- Joins two AA cells in series at the front end of a toy's battery box.
- Datum: the box's mouth, z = 0, and its middle, x = 0.
- Cell axes at x = -7.4 and +7.4, z = 7.5, pointing opposite ways.
- One cell touches with its pip, at most 5.5 across and at least 1 high. Plastic lips stop a reversed cell's flat end 1.4 mm in front of the contact's face, so contact must be made beyond them.
- The other cell's flat end is reached by a coil spring, 3.9 mm inside, soldered on here.
- Guides: 23.5 mm apart at z = 3, narrowing inward by 0.6° a side, to 23.4 mm at z = 8; their ends at z = 3 may serve as a stop. It slides in from the mouth and must stay without screws.
- 0.4 A in use, 1.1 A at stall. Damp hands, perhaps a leaking cell.
- Yearly need: 100,000.

This is a flat conductor with two contact points, so it is stamped from 0.3 mm steel strip. DC01 is cheap and takes the embossing; nickel plating keeps the contact clean and lets the spring be soldered.

Both points get the same embossed stud, 1.1 mm high. At the pip it reaches to 0.3 mm behind the lips: a pip 1 mm high touches it, a flat end doesn't. At the other cell the stud's 3.8 mm base centres the spring's 3.9 mm bore.

The plate is 22.8 mm wide, to slide between the guides. A barb on each edge bites into them and holds it. Below, it widens to 25.8 mm; the guides' ends stop these shoulders at most 0.3 mm past their place, so the studs come close to the cells' axes without a gauge.

The broad plate carries 1.1 A easily.

The part in CadQuery (millimetres):

```python
"""Lower bridge contact, drawn flat: y is the height from the box's mouth (the brief's z), and the studs point along +z, toward the cells."""

import math
import cadquery as cq

WALL = 1.5
RIB_DRAFT = 0.6
PLAY = 0.1
BAY_H = 29.6
CELL_X, CELL_Z = 7.4, 7.5
STRIP, CONTACT_W, CONTACT_BARB = 0.3, 8, 0.16
PLUS_D = 1.6
PLUS_H = 1.1
LIP_Z = 3


def slope(length, angle):
    return abs(length) * math.tan(math.radians(angle))


def boss(at, d, root, tip, draft):
    """A round boss or hole along z: d across at its tip, and wider toward its root by the draft."""
    height = tip - root
    cone = cq.Solid.makeCone(d / 2 + slope(height, draft), d / 2, height, cq.Vector(*at, root))
    return cq.Workplane(obj=cone)


def strip_edge(x, low, high):
    """One edge of a contact, upward, with a barb that bites into the box."""
    bite = slope(BAY_H - high, RIB_DRAFT)
    return [(x, low), (x, high - 4), (x + CONTACT_BARB + bite, high - 4), (x, high - 2), (x, high)]


def twinned(half):
    return [*half, *((-x, y) for x, y in half[::-1])]


TAP_TOP, TAP_BAR = CELL_Z + 4.5, LIP_Z - 0.3
LOWER_EDGE = (TAP_BAR, TAP_TOP)

outline = twinned([
    (CELL_X + CONTACT_W / 2 + WALL, PLAY),
    (CELL_X + CONTACT_W / 2 + WALL, TAP_BAR),
    *strip_edge(CELL_X + CONTACT_W / 2, *LOWER_EDGE),
])
cells = [(x, CELL_Z) for x in (-CELL_X, CELL_X)]

plate = cq.Workplane("XY").polyline(outline).close().extrude(STRIP)
for at in cells:
    plate = plate.union(boss(at, PLUS_D, STRIP, STRIP + PLUS_H, 45))
    plate = plate.cut(boss(at, PLUS_D, 0, PLUS_H, 45))

result = plate
```
